Three cable bundles enter a robot's base and must be held before they rise through its turning waist. This part carries their clamps. Datum: the middle of the face that lies on the base's two lugs, seen from the side away from the lugs.

- The lugs have M5 threads 56 mm to the left and right of the datum. The screws are 25 mm long and may enter the lugs by 10 mm.
- Three clamps, 12 mm wide, stand on the upper side at −41, −7 and +41 mm, each held by one M5 screw that enters up to 7 mm.
- The duct's side walls are 134 mm apart.
- A fitter may pull on one clamp with 100 N.
- Indoors, inside a closed casting.
- 150 a year.

Everything here lies on one line, so a straight piece of square bar does the job. I saw it from 15 mm mild steel, drill and tap it in a jig, and zinc plate it against rust.

The 15 mm side follows from the screws: a 25 mm screw then enters the lug by the allowed 10 mm. It also gives depth for blind M5 threads, 8 mm long, which do not break through the far side. At 126 mm long the bar covers both fixing holes and leaves 4 mm to each wall of the duct.

Strength is no issue. A 100 N pull at the middle of the 112 mm span gives 2,800 N mm. Even with 5 mm of the width lost to a thread, that is 7.5 MPa.

The model, in OpenSCAD:

```openscad
// Clamp bar. Its back lies on the lugs at z = 0, and the clamps stand on its +Y side.

$fn = 96;
eps = 0.2;

pitch = 0.8;  // M5
clear = 5.5;

// rubber-lined clamps DIN 3016, screwed straight to the bar; its threads are stud + 2 long
clamp_screw = 5;
clamp_stud = 6;

clamp_row = [-41, 7, 41];  // for each bundle: its clamp's screw, measured from the bar's middle toward -X

long = 126;
side = 15;
screws = [-56, 56];

// A blind thread that starts at z = 0 and goes down, with its drill's full depth and tip.
module tap(size, depth) {
    drill = size - pitch;
    deep = depth + 2 * pitch;
    rotate_extrude()
        polygon([
            [0, eps],
            [size / 2, eps],
            [size / 2, -depth],
            [drill / 2, -depth],
            [drill / 2, -deep],
            [0, -deep - drill / 2 * tan(20)]
        ]);
}

difference() {
    translate([-long / 2, -side / 2, 0])
        cube([long, side, side]);

    for (x = screws)
        translate([x, 0, -eps])
            cylinder(d = clear, h = side + 2 * eps);

    for (x = clamp_row)
        translate([-x, side / 2, side / 2])
            rotate([-90, 0, 0])
                tap(clamp_screw, clamp_stud + 2);
}
```
